- Cross pin in the forked end of an air cylinder's rod. Two rollers turn on it, side by side, and drive two cranks.
- Datum: the rod's axis.
- Fork: two cheeks with a 7 mm gap between them, 11.5 mm across their outer flats, with a 4.00 mm reamed hole through both.
- Rollers: 4.03 mm bore, 3.35 mm long each.
- Room: 9 mm to each side of the rod's axis.
- Load: 418 N from each roller; 835 N from one alone if a jaw jams.
- The pin must come out by hand when the rollers are changed.
- 600 a year, greased at assembly.

The rollers need a hard, smooth track, and the pin has to slip out for repair, so it isn't pressed. I turn it from O1 tool steel, harden it to 58 HRC and grind the shank to 3.97 mm, which runs free in both the fork and the rollers.

A 6 mm head, 1.2 mm thick, stops it on one flat. On the other side a groove of 3.2 mm takes a standard E-clip. The groove starts 11.6 mm from the head, 0.1 mm outside the flats, so the clip goes on without force and the groove stays out of the loaded length. The pin is 13.6 mm long under its head, and ends 7.9 mm from the rod's axis, inside the 9 mm allowed.

With 835 N on one roller, the nearer cheek carries 575 N at 2.9 mm from the load. The pin bends at 575 × 2.875 / 6.14 = 270 MPa, which is low for this steel.

CAD program (build123d, mm):

```python
"""Rod pin, along Z. The head lies below z = 0, and the rod's axis crosses the pin at z = 5.75"""

from build123d import *

EDGE = 0.3  # broken edges and lead-ins
RUN = 0.03  # play of ground running fits
PIN_D = 4  # the fork's reamed hole
ROD_FLATS = 11.5
ROD_PIN_HEAD_D, ROD_PIN_HEAD_T, ROD_PIN_L = 6, 1.2, 13.6
CLIP_GROOVE_D = 3.2
CLIP_GROOVE_W = 0.65
ROD_PIN_D = PIN_D - RUN
CLIP_AT = ROD_FLATS + 0.1


def half_section(*points):
    """The half section of a round piece about Z, from (diameter, z) corners."""
    with BuildSketch(Plane.XZ) as section:
        with BuildLine():
            Polyline(*[(d / 2, z) for d, z in points], close=True)
        make_face()
    return section.sketch


with BuildPart() as pin:
    revolve(half_section(
        (0, -ROD_PIN_HEAD_T), (ROD_PIN_HEAD_D, -ROD_PIN_HEAD_T), (ROD_PIN_HEAD_D, 0), (ROD_PIN_D, 0),
        (ROD_PIN_D, CLIP_AT), (CLIP_GROOVE_D, CLIP_AT), (CLIP_GROOVE_D, CLIP_AT + CLIP_GROOVE_W), (ROD_PIN_D, CLIP_AT + CLIP_GROOVE_W),
        (ROD_PIN_D, ROD_PIN_L - EDGE), (ROD_PIN_D - 2 * EDGE, ROD_PIN_L), (0, ROD_PIN_L)), Axis.Z)

result = pin.part
```
